Carries 75 L of wash water, filled by hand or by pipe. x counts back from the neighbouring tank's rear face, y left, z up from the mounting deck.
- Side frames: inner faces at y ±270. Up to z 38 the deck's sills stand inside them, at y ±264, with screw tips at ±263. Higher up, the side panels' studs reach in to y ±262, at x 258, z 90 and at x 328, z 430.
- Rear wall with electrics: x 297 at the deck, leaning back 14°. Cables rise through the deck between x 257 and 295, bend back from about z 40 and pass under the wall's lower edge, which is at z 101; they reach z 76.
- Frame above: underside at z 580 at the front, falling 15° to the rear.
- The hand filler must lie under a lid ahead of x 0. The neighbour leaves a hollow there: y above 104, from x −118, floor at z 469 falling to 408 at x 0. Lid's underside: z 578 at x −54.
- Deck openings (x, y): feet (53, ±140), (188, ±140); pipes (93, 190), (83, −195), (48, 214); drain (50, −214); overflow (58, −50).
- Level sender, 495 mm long: pushed in from above at (270, −100), square to the sloping frame and under an opening in it, in a grommet for a 20 mm hole and a 6 mm wall.
- No vacuum. Fresh water, and filtered wash water with traces of detergent.
- 300 a year; tooling about 7,500 euros.

The room is a wedge with a leaning back, and the filler has to be somewhere else. Rotational moulding makes that in one hollow piece within the tooling budget, in HDPE, to which feet and fittings can be welded.

The front stands 6 mm behind the neighbour, and the back follows the leaning wall about 10 mm off it. The lower rear edge is cut away at a slant from x 234, which leaves the cables their way up. The top falls with the frame, 7 mm below it.

For filling, an arm 110 mm wide reaches 110 mm forward into the hollow and ends in a 64 mm opening at z 515, under the lid.

The load is only water: about 0.49 m of depth, or 4.8 kPa at the bottom. Walls of 6 mm do, with two grooves 22 mm deep across the front and two across the back against bulging. Four 20 mm holes in the floor take the pipes and drain, and one of 25.2 mm the overflow pipe. A fifth 20 mm hole, in the top, takes the level sender.

The model, in build123d:

```python
"""Clean tank, in the robot's coordinates: x runs forward, with the neighbouring tank's rear face at x = -372; y runs left; z runs up from the floor, with the mounting deck at z = 530."""

import functools
import math
from build123d import *

CONSOLE_FRONT = (-390, 1125)
CONSOLE_SLOPE = 15
TAIL_FOOT = (-691, 570)
TAIL_LEAN = 14


def sin(a):
    return math.sin(math.radians(a))


def cos(a):
    return math.cos(math.radians(a))


def tan(a):
    return math.tan(math.radians(a))


def sloped(at, angle):
    """A seat across the robot through (x, z); its face tips forward by the angle, and its y is the robot's."""
    return Plane((at[0], 0, at[1]), (cos(angle), 0, -sin(angle)), (sin(angle), 0, cos(angle)))


def spot(seat, x, y, z=0):
    return seat.from_local_coords((x, y, z))


def outline(points):
    """A sketch through the points; a third number rounds that corner."""
    with BuildSketch() as sketch:
        turn = sum(a[0] * b[1] - a[1] * b[0] for a, b in zip(points, [*points[1:], points[0]]))
        Polygon(*[p[:2] for p in (points if turn > 0 else points[::-1])], align=None)
        for p in points:
            if len(p) > 2:
                fillet(sketch.vertices().sort_by_distance((p[0], p[1], 0))[0], p[2])
    return sketch.sketch


def across(a, b):
    """The facet that runs across the robot through two points (x, z)."""
    return [(a[0], 0, a[1]), (b[0], 0, b[1]), (a[0], 100, a[1])]


def pair(*points):
    """A facet through three points on the left, and its mirror image."""
    return [[(x, s * y, z) for x, y, z in map(tuple, points)] for s in (1, -1)]


def facet_body(facets, inside, radius, inset=0.0, seat=Plane.XY, open_facets=()):
    """The body that the facets enclose, moved in by inset, with its edges rounded except those on the open facets; in the seat's coordinates."""
    planes = []
    for facet in [*facets, *open_facets]:
        a, b, c = (seat.to_local_coords(Vector(p)) for p in facet)
        normal = (b - a).cross(c - a).normalized()
        normal *= -1 if normal.dot(seat.to_local_coords(Vector(inside)) - a) > 0 else 1
        planes.append(Plane(a - normal * inset * (facet in facets), z_dir=normal))
    with BuildPart() as body:
        Box(3000, 3000, 3000)
        for plane in planes:
            split(bisect_by=plane, keep=Keep.BOTTOM)
        if radius:
            fillet([e for e in body.edges() if all(abs(p.to_local_coords(e.center()).Z) > 1e-3 for p in planes[len(facets):])], radius - inset)
    return body.part


def level(seat, z):
    """The facet parallel to a seat."""
    return [spot(seat, 0, 0, z), spot(seat, 100, 0, z), spot(seat, 0, 100, z)]


CONSOLE = sloped(CONSOLE_FRONT, -CONSOLE_SLOPE)
TAIL = sloped(TAIL_FOOT, -90 - TAIL_LEAN)
DECK_Z = 530
FILTER_AT = (-195, 372)
TANK_Y = 258
TANK_EDGE = 25
TANK_BREAK = 11
CLEAN_WALL = 6
RIB_DEPTH = 22
RIB_WIDTH = (48, 22)
CLEAN_RIBS = ((700, 850), (220, 340))
CLEAN_FRONT, CLEAN_SET, CLEAN_DROP, CLEAN_HEEL = -378, 22, 25, [(-606, DECK_Z), (-701, 700)]
EAR_Y, EAR_FRONT, EAR_TOP, EAR_FLOOR, EAR_EDGE, EAR_GAP = (112, 222), -262, 1045, (1003, 943), 15, 8  # the clean tank's filler reaches forward under the lid
FILLER_AT, FILLER_D = (-318, sum(EAR_Y) / 2), 64
OVERFLOW_AT = (-430, -50)
OVERFLOW_D = 25
PORT_D = 20
CLEAN_OUTLET, CLEAN_INLETS, COCK_AT = (-465, 190), [(-455, FILTER_AT[0]), (-420, 214)], (-422, -214)  # the inlets take filtered wash water and piped fresh water
CLEAN_LEVEL = (-268, -100)
UP = (0, 0, 1)
FORE = (1, 0, 0)


def flat(z):
    return Plane.XY.offset(z)


def at(seat, points, z=0):
    """Places on a seat, standing along its normal."""
    return [Location(seat) * Pos(x, y, z) for x, y in points]


def holes(places, d, depth=30):
    """Holes through what lies within depth of each place, either way along its axis."""
    with Locations(*places):
        Cylinder(d / 2, 2 * depth, mode=Mode.SUBTRACT)


CLEAN_TOP = CONSOLE.offset(-CLEAN_DROP)
CLEAN_PORTS = [CLEAN_OUTLET, *CLEAN_INLETS, COCK_AT]
LEVEL_SENDER_AT = at(CLEAN_TOP, [CLEAN_LEVEL])


def tank_sides():
    return [level(Plane.XY, DECK_Z), *pair((0, TANK_Y, 0), (100, TANK_Y, 0), (0, TANK_Y, 100))]


def ribs(face, heights, inset, seat=Plane.XY):
    """Cuts grooves across a wall; the face's x runs up the wall and its z out of the tank."""
    (mouth, floor), slope = RIB_WIDTH, math.degrees(math.atan2(RIB_DEPTH, (RIB_WIDTH[0] - RIB_WIDTH[1]) / 2))
    grow, outer, inner = inset * tan(slope / 2), 14 - inset, 8 + inset
    half = [(mouth / 2 + 20, 2), (mouth / 2 + 20, 0.5 - inset), (mouth / 2 + grow, 0.5 - inset, outer), (floor / 2 + grow, 0.5 - RIB_DEPTH - inset, inner)]
    section = outline([(s * p[0], *p[1:]) for s in (1, -1) for p in half[::s]])
    for height in heights:
        place = Location(seat).inverse() * Location(face) * Pos(height, 0) * Rot(90, 0, 0)
        extrude(place * section, TANK_Y + 10, both=True, mode=Mode.SUBTRACT)
        fillet(edges(Select.NEW), TANK_BREAK - inset)


def wall_face(x, way):
    return Plane((x, 0, 0), UP, way)


@functools.cache
def clean_tank_body(inset=0.0):
    facets = [*tank_sides(), level(Plane.YZ, CLEAN_FRONT), across(*CLEAN_HEEL), level(TAIL, -CLEAN_SET), level(CLEAN_TOP, 0)]
    ear = [*(level(Plane.ZX, y) for y in EAR_Y), level(Plane.YZ, EAR_FRONT), level(Plane.XY, EAR_TOP), across((EAR_FRONT, EAR_FLOOR[0]), (CLEAN_FRONT, EAR_FLOOR[1]))]
    with BuildPart() as body:
        add(facet_body(facets, (-500, 0, 700), TANK_EDGE, inset))
        add(facet_body(ear, (*FILLER_AT, EAR_FLOOR[0]), EAR_EDGE, inset, open_facets=[level(Plane.YZ, CLEAN_FRONT - 20)]))
        front = body.faces().filter_by(Plane.YZ).filter_by(lambda face: face.inner_wires())[0]
        fillet(front.inner_wires()[0].edges(), EAR_GAP + inset)
        ribs(wall_face(CLEAN_FRONT, FORE), CLEAN_RIBS[0], inset)
        ribs(TAIL.offset(-CLEAN_SET), CLEAN_RIBS[1], inset)
    return body.part


with BuildPart() as tank:
    add(clean_tank_body())
    add(clean_tank_body(CLEAN_WALL), mode=Mode.SUBTRACT)
    holes(at(flat(EAR_TOP), [FILLER_AT]), FILLER_D, 8)
    holes(at(flat(DECK_Z), CLEAN_PORTS) + LEVEL_SENDER_AT, PORT_D, 8)
    holes(at(flat(DECK_Z), [OVERFLOW_AT]), OVERFLOW_D + 0.2, 8)

result = tank.part
```
